At the output end of a servo motor, a plate must hold a 19 x 35 x 6 shaft seal against splashing oil and keep the front bearing's outer ring from moving out under 158 N. Measured inwards from the front of the motor's spigot, the housing offers a recess 75 across and 3.7 deep with three M3 threads on a 64 circle, then a 42 bore in which the bearing's face lies at 8; on the shaft, a circlip 27 across turns at 6.8 to 8, and a pulley may run against a shoulder 2 in front of the spigot. The yearly need is 20,000.

One piece does both jobs: a flange for the screws, and a pilot of 41.9 that reaches in to the bearing. It is die-cast in A380 through a centre sprue. Pilot, O-ring groove and seal bore are then turned in one chucking, so the lip runs true to the bearing.

The flange is 3.5 thick in a 3.7 recess. That leaves 0.2 under it, so the screws clamp the bearing and not the housing. Each carries 158/3 = 53 N of the thrust. Their heads are countersunk to stay flush. As nothing backs the flange under them, they are tightened to 0.4 N m and no more. That gives 0.4/(0.2 x 0.003) = 667 N each, or 2000 N on the bearing against the 158. With the screws 11 out from the pilot, it bends the flange to about 6 x 2000 x 11/(3.14 x 41.9 x 3.5²) = 82 MPa, and A380 yields at about 160. The 1.2 N m usual for M3 would make it 246 and bend the plate for good.

The 35 bore also clears the circlip. In front, a lip of 29 bore stops the seal; it stands in a boss 1 high, which ends 1 short of the shaft's shoulder, so a pulley turns free. The groove's floor lies 1.15 from the housing's bore and squeezes a 1.5 cord by 23%.

The part in CadQuery (millimetres):

```python
"""Seal plate. Carries the shaft seal and clamps the front bearing's outer ring."""

import cadquery as cq

PILOT_PLAY = 0.1
LEAD_IN = 0.5
CLEARANCE = {2: 2.4, 2.5: 2.9, 3: 3.4, 4: 4.5}
SUNK_D = 6.8  # countersink for ISO 10642 M3
GLAND_W = 2.1
GLAND_DEPTH = 1.15
SPIGOT_H = 3
FRONT_BEARING, FRONT_BEARING_Z = (20, 42, 12, 27), 5  # 6004: bore, outside, width, inner ring
PLATE_D, PLATE_T, PLATE_BOSS_D, PLATE_BOSS_H, PLATE_HOLE = 75, 3.5, 42, 1, 29  # the boss ends 1 behind the shaft's shoulder
PLATE_SCREW_R = 32
SEAL_OD = 35
SEAL_LIP = 1
PLATE_GLAND_Z = 4.5

PLATE_PILOT_END = FRONT_BEARING_Z + SPIGOT_H
PLATE_FRONT = [(PLATE_BOSS_D / 2 - 0.2, -PLATE_BOSS_H), (PLATE_BOSS_D / 2, 0), (PLATE_D / 2 - 0.3, 0), (PLATE_D / 2 - 0.1, PLATE_T)]
PLATE_PILOT_R = (FRONT_BEARING[1] - PILOT_PLAY) / 2
PLATE_PILOT = [(PLATE_PILOT_R, PLATE_T), (PLATE_PILOT_R, PLATE_PILOT_END - LEAD_IN), (PLATE_PILOT_R - LEAD_IN, PLATE_PILOT_END)]
PLATE_BORE = [(SEAL_OD / 2 + LEAD_IN, PLATE_PILOT_END), (SEAL_OD / 2, PLATE_PILOT_END - 1.4), (SEAL_OD / 2, SEAL_LIP - PLATE_BOSS_H),
              (PLATE_HOLE / 2, SEAL_LIP - PLATE_BOSS_H), (PLATE_HOLE / 2, -PLATE_BOSS_H)]
PLATE_GLAND_D = FRONT_BEARING[1] - 2 * GLAND_DEPTH

gland = (
    cq.Workplane("XY")
    .workplane(offset=PLATE_GLAND_Z)
    .circle(PLATE_D / 2)
    .circle(PLATE_GLAND_D / 2)
    .extrude(GLAND_W)
)

plate = (
    cq.Workplane("XZ")
    .polyline([*PLATE_FRONT, *PLATE_PILOT, *PLATE_BORE])
    .close()
    .revolve(360, (0, 0), (0, 1))
    .cut(gland)
)

# countersunk M3 clearance holes, from the front face, the first on +y
plate = (
    plate.copyWorkplane(cq.Workplane("YX"))
    .polarArray(PLATE_SCREW_R, 0, 360, 3)
    .cskHole(CLEARANCE[3], SUNK_D, 90)
)

result = plate
```
